An air cylinder's end cover has no spigot of its own; this part has to centre it and seal the joint at up to 10 bar.

Datum is the joint face, on the bore's axis. On one side is a 32 mm bore in the cylinder. On the other, the cover has a recess 36 mm across and 2 mm deep. The faces round the recess meet metal to metal under the cover's screws.

A 4 mm air hole in the cover, centred 10.6 mm off the axis, must stay open. The piston comes to 4.6 mm from the joint face. The air carries a little oil and grease; temperature 5 to 60 °C. Yearly need: 3,000.

Oil and grease point to nitrile, compression moulded. The flash line runs round the flange's rim, away from the faces that seal.

The flange fills the 36 mm recess and is 2.5 mm thick. The closed joint leaves 2 mm, so it is squeezed by a fifth, and the rubber can bulge inward into the open centre.

A spigot of 32 mm diameter enters the cylinder's bore by 3 mm and centres the cover. Nothing backs the spigot from below, so the closing cover pushes it about 0.5 mm farther in, to 3.5 mm. That still leaves 1.1 mm to the piston at its nearest. A 0.4 mm chamfer helps it in.

The opening is 28 mm. The air hole reaches 12.6 mm from the axis, so the rubber clears it by 1.4 mm, and the spigot still has a 2 mm wall.

The part in CadQuery (millimetres):

```python
"""Locating seal. The spigot (below z = 0) enters the bore; the flange centres the cap, which squeezes it by a fifth."""

import cadquery as cq

LEAD_IN = 0.4
BORE_D = 32
SEAL_SEAT_D = 36
SEAL_BORE, SEAL_FLANGE_T, SEAL_SPIGOT_L = 28, 2.5, 3

seal = (
    cq.Workplane("XY")
    .circle(SEAL_SEAT_D / 2)
    .extrude(SEAL_FLANGE_T)
    .faces("<Z")
    .workplane()
    .circle(BORE_D / 2)
    .extrude(SEAL_SPIGOT_L)
    .faces("<Z")
    .edges()
    .chamfer(LEAD_IN)
    .faces("<Z")
    .workplane()
    .hole(SEAL_BORE)
)

result = seal
```
